- Supports the upper part of a robot's back shell from its frame.
- Two 20 x 20 posts, centres 160 apart. Datum: the middle between their rear faces, 1,024 above the floor. An M5 bolt passes through each post from the front.
- The shell is 3 mm formed plastic. Two of its sixteen M4 screws end in this part: they enter from outside, square to the skin, 85 to each side of the middle. There the shell's inside is about 65 behind the posts, and slopes forward by 8 degrees toward the sides.
- The shell is removed for service, and its depth varies from piece to piece.
- An emergency button sits in the shell on the centre line, 41 higher. Its contact block reaches down to about 18 above the datum.
- People slap that button: allow 100 N.
- Needed: 200 a year.

The shell must come off from outside, so this part has to hold the nuts for its two screws. It is a strip of 2.5 mm DC01 steel, laser cut, bent and zinc plated. A web spans both posts, and two legs run back to tabs behind the shell.

At 24 high it reaches 12 above the datum and stays about 6 under the button's contacts.

The tabs turn inward and are about 24 long, enough for a press nut and the rubber washer behind it. They stop 1.7 short of the shell. A 2 mm washer fills that gap, squeezed by 0.3, and takes up the variation in depth without pulling a dent into the skin.

A slap puts about 50 N on each tab, 13 from its leg: 650 N mm on a 24 x 2.5 section, or 26 MPa. Press nuts in the web take the M5 bolts.

The part in CadQuery (millimetres):

```python
"""Back bridge. The origin is on the floor in the robot's middle, y runs to the back and z up: the brief's datum is at (0, 80, 1024)."""

import math
import cadquery as cq

WALL = 3  # formed body shells
BODY = [
    (190, 300, 300, 75, 0, 300, 0),
    (243, 283, 283, 70, 0, 283, 0),
    (312, 258, 258, 64, 0, 257, 0),
    (380, 236, 235, 58, 3, 232, 3),
    (450, 217, 213, 54, 7, 209, 8),
    (520, 198, 194, 50, 12, 187, 14),
    (590, 181, 178, 45, 18, 167, 20),
    (660, 169, 166, 42, 24, 151, 26),
    (730, 168, 160, 42, 28, 142, 32),
    (800, 174, 162, 42, 32, 139, 36),
    (860, 182, 170, 42, 36, 141, 40),
    (915, 194, 183, 42, 42, 145, 44),
    (955, 204, 204, 40, 54, 148, 46),
    (979, 209, 225, 34, 80, 149, 48),
    (1005, 212, 210, 30, 100, 150, 50),
    (1031, 214, 195, 30, 100, 150, 50),
    (1057, 215, 180, 30, 100, 149, 50),
    (1083, 215, 165, 29, 100, 147, 50),
    (1109, 213, 150, 27, 100, 143, 50),
    (1135, 207, 135, 22, 100, 137, 50),
    (1161, 198, 120, 14, 100, 129, 50),
    (1187, 187, 105, 9, 100, 118, 50),
    (1213, 176, 90, 9, 90, 103, 50),
    (1234, 167, 76, 11, 75, 86, 48),
    (1247, 156, 62, 16, 55, 69, 42),
    (1253, 128, 52, 22, 35, 56, 30),
    (1256, 88, 46, 20, 15, 47, 15),
    (1260, 56, 40, 14, 0, 40, 0),
    (1270, 36, 32, 9, 0, 32, 0),
    (1284, 25, 25, 6, 0, 25, 0),
]
LAP = 4  # the apron lies this far out from the skirt, and the back grows to meet it
PRESS_NUT = {3: (4.2, 6.3, 2), 4: (5.4, 8, 2.5), 5: (6.4, 10, 3)}  # for sheet too thin to tap: hole, collar and its height
SHEET = 2.5  # bent brackets; the inner bend radius is the same
POST = 20
REAR_POST = (80, 70)
BRIDGE_Z = 1024
BRIDGE_H, BRIDGE_LEG, NUT_TAB = 24, 18, 22  # BRIDGE_LEG runs from a post's centre out to the middle of its leg
CUSHION_GAP = 1.7


def fair(rows, t):
    """The row at t on the fair curve (a cubic B-spline) that the rows control; t counts rows from 0."""
    first, last = ([2 * a - b for a, b in zip(*pair)] for pair in (rows[:2], rows[:-3:-1]))
    i = min(max(int(t), 0), len(rows) - 2)
    f = t - i
    a, b, c, d = (1 - f) ** 3, 3 * f**3 - 6 * f * f + 4, 3 * (f + f * f - f**3) + 1, f**3
    return [(a * p + b * q + c * r + d * s) / 6 for p, q, r, s in zip(*[first, *rows, last][i : i + 4])]


def root(rising, low, high):
    """Where a rising function passes zero."""
    for _ in range(26):
        middle = (low + high) / 2
        low, high = (middle, high) if rising(middle) < 0 else (low, middle)
    return low


def quarter(half, depth, lean, square):
    """Control points of a section between an ellipse and a flat face with leaning flanks."""
    k, face, turn = square / 100, half - lean, math.pi / 16
    swell = (1 - k) * 3 / (2 + math.cos(turn))
    boxy = [*[(face * f, 1) for f in (0, 0.3, 0.58, 0.8, 0.93, 1)], (face + 0.25 * lean, 0.85), (face + 0.8 * lean, 0.45), (half + 0.1 * lean, 0)]
    points = [(swell * half * math.sin(j * turn) + k * x, depth * (swell * math.cos(j * turn) + k * y)) for j, (x, y) in enumerate(boxy)]
    return [(-points[1][0], points[1][1]), *points, *[(x, -y) for x, y in points[-2::-1]]]


def across(half, depth, lean, square, u):
    """The point of that section at u: 0 in the middle of its face, 1 and -1 on the parting."""
    x, y = fair(quarter(half, depth, lean, square), 1 + 8 * abs(u))
    return math.copysign(x, u), y


def back_of(t, u):
    z, half, *_, depth, square = fair(BODY, t)
    x, y = across(half, depth, half / 4, square, u)
    return cq.Vector(-x, y, z)


def normal(skin, t, u):
    here = skin(t, u)
    return (skin(t, u + 1e-4) - here).cross(skin(t + 1e-4, u) - here).normalized()


def back_skin(t, u):
    return back_of(t, u) + normal(back_of, t, u) * LAP


def spot(skin, x, z):
    """The plane that touches a skin at x and z."""
    t, u = 0, 0
    for _ in range(4):
        t = root(lambda t: skin(t, u).z - z, 0, len(BODY) - 1)
        way = math.copysign(1, skin(t, 1).x)
        u = root(lambda u: way * (skin(t, u).x - x), -1, 1)
    out = normal(skin, t, u)
    return cq.Plane(skin(t, u), cq.Vector(0, 0, 1).cross(out), out)


z, web, leg = BRIDGE_Z, REAR_POST[1] + (POST + SHEET) / 2, REAR_POST[0] + BRIDGE_LEG
root_end = web + 3 * SHEET

# The web and the roots of its legs
inside = (
    cq.Workplane("XY", origin=(0, web + SHEET / 2, z))
    .box(2 * leg - SHEET, 4 * SHEET, 2 * BRIDGE_H, centered=(True, False, True))
    .edges("|Z and <Y")
    .fillet(SHEET)
)
nut_holes = (
    cq.Workplane("XZ", origin=(0, web + SHEET, z))
    .pushPoints([(-REAR_POST[0], 0), (REAR_POST[0], 0)])
    .circle(PRESS_NUT[5][0] / 2)
    .extrude(2 * SHEET)
)
bridge = (
    cq.Workplane("XY", origin=(0, web - SHEET / 2, z))
    .box(2 * leg + SHEET, 3.5 * SHEET, BRIDGE_H, centered=(True, False, True))
    .edges("|Z and <Y")
    .fillet(2 * SHEET)
    .cut(inside)
    .cut(nut_holes)
)

# The tab with a nut for the back shell, bent from the end of a leg
touch = spot(back_skin, leg - NUT_TAB / 2 - 2, z)
out = touch.zDir
middle = touch.origin - out * (WALL + CUSHION_GAP + SHEET / 2)
bend = cq.Plane(middle, cq.Vector(1, 0, 0), cq.Vector(1, 0, 0).cross(out))

knee = complex(1, -out.x / out.dot(bend.yDir)) * (leg - middle.x)
stub = knee - 4j * SHEET
a, b = 1j, -knee / abs(knee)
tip = b * NUT_TAB / 2
mitre = 1j * SHEET / 2 * (a + b) / (1 + (a / b).real)
sides = [(stub, 1j * a * SHEET / 2), (knee, mitre), (tip, 1j * b * SHEET / 2)]
outline = [p - m for p, m in sides] + [p + m for p, m in reversed(sides)]
inner, outer = (bend.toWorldCoords((p.real, p.imag, 0)).toTuple() for p in (knee + mitre, knee - mitre))

tab = (
    cq.Workplane(bend)
    .polyline([(p.real, p.imag) for p in outline])
    .close()
    .extrude(BRIDGE_H / 2, both=True)
    .edges(cq.selectors.NearestToPointSelector(inner))
    .fillet(SHEET)
    .edges(cq.selectors.NearestToPointSelector(outer))
    .fillet(2 * SHEET)
    .cut(cq.Workplane(cq.Plane(middle, touch.xDir, out)).circle(PRESS_NUT[4][0] / 2).extrude(SHEET, both=True))
)

# The plate that runs on from the leg's root to the tab
ends = [bend.toWorldCoords((stub.real, stub.imag, end * BRIDGE_H / 2)) for end in (1, -1)]
plate = (
    cq.Workplane("YZ", origin=(leg, 0, 0))
    .polyline([(root_end, z - BRIDGE_H / 2), (root_end, z + BRIDGE_H / 2), *[(p.y, p.z) for p in ends]])
    .close()
    .extrude(SHEET / 2, both=True)
)

side = plate.union(tab)
result = bridge.union(side).union(side.mirror("YZ"))
```
